Inside a gripper's 10 mm air cylinder, this piston moves 2.75 mm between two rubber washers and pulls a rod.
- Distance between the washers: 14.25 mm with the upper one at its stop, both 7 mm across; the upper one sits on the rod and moves with it
- The 10 mm bore begins 1.3 mm above the lower washer; below that it is 10.6 mm, and air enters there at the side
- Seal: PZ 10 × 6.5 × 1.4, always inside the 10 mm bore
- Ring magnet 9 × 5 × 3, as near the upper washer as possible, for a switch outside
- Rod: end ground to 2.98 mm, its last 0.8 mm tapering to a 2.4 mm shoulder, then an M2 end 4.4 mm long, of which the first 1.4 mm is a relief and 3 mm is thread; it must be centred
- Fitted and removed from below, through the bore, by hand tool
- Air at 8 bar on either side, blows of about 100 N
- 1,200 a year

The washers and the stroke fix the length: 14.25 − 2.75 = 11.5 mm. I turn it from brass, which is not magnetic, so it does not short the magnet's field, and which cuts cleanly in an M2 thread.

The top 3 mm are a 4.95 mm neck for the magnet, flush with it, so the upper washer meets both. Next comes a 9.9 mm crown, 4 mm long, with a groove 1.8 mm wide for the seal. A spigot of 8 mm reaches down to the lower washer; it keeps the crown up in the true bore and leaves room round it for the incoming air.

A thread alone would not centre the piston. A 3 mm H7 pilot, 3.5 mm deep, does that, and the M2 thread below it only draws the rod's shoulder home. Crown, groove, pilot and thread are cut in one chucking, so they share an axis. A 0.8 mm slot across the spigot takes a screwdriver and lets air under the face.

The model, in CadQuery:

```python
"""Piston. Spigot, sealed crown and magnet neck with the pilot for the rod, from z = 0 up"""

import cadquery as cq

M2, M3, M5 = 2, 3, 5
PITCH = {M2: 0.4, M3: 0.5, M5: 0.8}
TAP_LEAD, TAP_ROOM = 2, 1.5  # pitches from the full thread to the tip of a tap, and from there to the floor
LEAD, SMALL_LEAD = 0.3, 0.2  # lead-ins of bores and ends
ROD_THREAD = 4.4
PISTON_D, PISTON_H = 9.9, 4
PISTON_NECK_D, PISTON_NECK_H = 4.95, 3  # carries the magnet, and ends flush with it
SPIGOT_D, SPIGOT_H = 8, 4.5  # meets the lower bumper
PISTON_GROOVE_D, PISTON_GROOVE_W = 6.5, 1.8  # for a PZ pneumatic piston seal of 10 mm
PILOT_D, PILOT_DEPTH = 3, 3.5  # H7, centres and squares the piston on the rod
DRIVER_W, DRIVER_DEPTH = 0.8, 0.8  # screwdriver slot, which also lets the air under the spigot
PISTON_LENGTH = SPIGOT_H + PISTON_H + PISTON_NECK_H
PISTON_GROOVE_Z = SPIGOT_H + (PISTON_H - PISTON_GROOVE_W) / 2


def core(thread):
    """Tap drill of a metric coarse thread."""
    return round(thread - PITCH[thread], 2)


def tapped(thread, full):
    """Depth of the tap's tip for that length of full thread."""
    return full + TAP_LEAD * PITCH[thread]


def drilled(thread, full):
    """Depth of the blind core hole for that length of full thread."""
    return tapped(thread, full) + TAP_ROOM * PITCH[thread]


crown = SPIGOT_H + PISTON_H
piston = (
    cq.Workplane("XZ")
    .polyline([
        (0, 0), (SPIGOT_D / 2 - LEAD, 0), (SPIGOT_D / 2, LEAD), (SPIGOT_D / 2, SPIGOT_H),
        (PISTON_D / 2 - LEAD, SPIGOT_H), (PISTON_D / 2, SPIGOT_H + LEAD),
        (PISTON_D / 2, PISTON_GROOVE_Z), (PISTON_GROOVE_D / 2, PISTON_GROOVE_Z),
        (PISTON_GROOVE_D / 2, PISTON_GROOVE_Z + PISTON_GROOVE_W), (PISTON_D / 2, PISTON_GROOVE_Z + PISTON_GROOVE_W),
        (PISTON_D / 2, crown - LEAD), (PISTON_D / 2 - LEAD, crown), (PISTON_NECK_D / 2, crown),
        (PISTON_NECK_D / 2, PISTON_LENGTH - SMALL_LEAD), (PISTON_NECK_D / 2 - SMALL_LEAD, PISTON_LENGTH),
        (0, PISTON_LENGTH),
    ])
    .close()
    .revolve(360, (0, 0, 0), (0, 1, 0))
    .faces(">Z").workplane(origin=(0, 0, PISTON_LENGTH))
    .cskHole(PILOT_D, PILOT_D + 2 * LEAD, 90, depth=PILOT_DEPTH)
    .faces(">Z").workplane(origin=(0, 0, PISTON_LENGTH))
    .hole(M2, PILOT_DEPTH + tapped(M2, ROD_THREAD))
    .faces(">Z").workplane(origin=(0, 0, PISTON_LENGTH))
    .hole(core(M2), PILOT_DEPTH + drilled(M2, ROD_THREAD))
    .cut(cq.Workplane("XY").box(PISTON_D, DRIVER_W, DRIVER_DEPTH, centered=(True, True, False)))
)

result = piston
```
